In a stud welding head, a coil of 4,160 ampere-turns lifts an 18 mm armature. This part closes the magnetic circuit round the coil and carries the adjustable core above it. Heights are from the coil's lower face, where the part stands on a steel pole ring. The coil is 39.9 mm across and 29 high; its leads leave to the rear 5 mm up, and the part must go down over them. The insulating body round it has a 46 mm bore that ends at 28 mm, and two M5 screws with 3.5 mm dog points at 22 mm, one from the left and one from the right. The core has an M16 x 1 thread, 18 mm long, whose lower end moves between 25 and 31 mm. Its knob has a skirt of 52.2 mm bore whose lower edge moves between 29 and 35 mm and whose ceiling lies 14 mm higher. An O-ring 48.5 x 2 must brake the knob. The armature strikes upward against the core at every weld. Ten a year.

The part must carry flux, so it is soft free-cutting steel, turned from bar. The seat, coil room and core's thread are cut in one chucking, which keeps core and armature in line.

The coil room is 40 mm wide and 29.2 deep. The wall round it is 3 mm thick, or about 400 mm². The armature's whole section is 254 mm², so the wall doesn't choke the flux. The roof is 12.8 mm thick and gives the core 10.8 to 12.8 mm of thread, by its setting.

A room only 29 mm deep would leave the coil no play in height: a coil slightly over 29 mm would hold the pot off its pole ring, and over 0.1 mm too much would keep the dog points out of their holes. So the room is 0.2 mm deeper than the coil is high. The core's head stops against the roof, so core and knob can rise 0.2 mm further than they need: the core's thread, from 31.2 mm at most, keeps at least 10.8 mm in the pot, and the skirt's edge, at 35.2 mm at most, still covers the O-ring.

Above the body the neck widens to 52 mm and guides the knob's skirt. Its O-ring groove starts at 36.5 mm, above the skirt's edge at every setting. The top, at 42 mm, stays at least 1 mm under the skirt's ceiling.

A notch 7 mm wide, open below, passes over the leads. Two 3.7 mm holes take the dog points, which hold the pot against the armature's blow.

CAD program (build123d, mm):

```python
"""Magnet pot."""

import math
from build123d import *

UP = (0, 0, 1)
DOWN = (0, 0, -1)
BACK = (0, 1, 0)
RIGHT = (1, 0, 0)
BOTH = (-1, 1)
BELOW = (Align.CENTER, Align.CENTER, Align.MAX)
DOG_SEAT = {5: 3.7, 6: 4.1}
LEAD_IN = 0.5
SLIP = 0.04  # a sliding shaft is this much under its bore
BODY_H = 146
BODY_Z = 328
COIL_LEAD_HOLE = 7
POT_Z, POT_D, POT_NECK, POT_SCREW = 446, 46, 52, 6
POT_SEAT = BODY_Z + BODY_H - POT_Z
COIL_D = 40
COIL_L = 29
POT_NOTCH = 9
CORE_SCREW = 16


def on(x, y, z, way=UP, along=None):
    """A place whose z axis points the given way, and whose x axis runs along."""
    return Plane((x, y, z), x_dir=along or (BACK if way[0] else RIGHT), z_dir=way).location


def block(xs, ys, zs, mode=Mode.ADD):
    with Locations((sum(xs) / 2, sum(ys) / 2, sum(zs) / 2)):
        Box(abs(xs[1] - xs[0]), abs(ys[1] - ys[0]), abs(zs[1] - zs[0]), mode=mode)


def across(width):
    return -width / 2, width / 2


def drilled(places, d, depth, point=False):
    with Locations(*places):
        Cylinder(d / 2, depth, align=BELOW, mode=Mode.SUBTRACT)
        if point:
            with Locations((0, 0, -depth)):
                Cone(0, d / 2, d / 2 / math.tan(math.radians(59)), align=BELOW, mode=Mode.SUBTRACT)


def lead_in(places, d, edge=LEAD_IN):
    with Locations(*places):
        Cone(d / 2, d / 2 + edge, edge, align=BELOW, mode=Mode.SUBTRACT)


def seat(places, d, depth):
    """An H7 bore with its lead-in."""
    drilled(places, d, depth)
    lead_in(places, d)


def turned(*steps, z=0, edge=LEAD_IN, ends=None):
    """Revolves (diameter, length) steps upward from z. Ends and shoulders are chamfered; a step marked "groove" keeps square flanks."""
    low, high = ends or (edge, edge)
    points = [(0, z)]
    for k, (d, length, *_) in enumerate(steps):
        cuts = []
        for other, end in ((k - 1, low), (k + 1, high)):
            if not 0 <= other < len(steps):
                cuts.append(end)
            else:
                cuts.append(edge if len(steps[other]) == 2 and d - steps[other][0] > 3 * edge else 0)
        a, b = cuts
        points += [(d / 2 - a, z)] * bool(a) + [(d / 2, z + a), (d / 2, z + length - b)] + [(d / 2 - b, z + length)] * bool(b)
        z += length
    with BuildSketch(Plane.XZ) as half:
        Polygon(*points, (0, z), align=None)
    revolve(half.sketch, Axis.Z)


with BuildPart() as pot:
    turned((POT_D - SLIP, POT_SEAT + 0.2), (POT_NECK, 8.3), (48.8, 2.65, "groove"), (POT_NECK, 2.85))
    Hole(CORE_SCREW / 2)  # M16 x 1
    seat([on(0, 0, 0, DOWN)], COIL_D, COIL_L + 0.2)  # the pot stands on its pole ring, and never on the coil
    block(across(COIL_LEAD_HOLE), (0, POT_D), (0, POT_NOTCH), Mode.SUBTRACT)  # open below: the pot goes down over the coil and its leads
    drilled([on(s * POT_D / 2, 0, POT_SEAT - POT_SCREW, (s, 0, 0)) for s in BOTH], DOG_SEAT[5], POT_D / 2)

result = pot.part
```
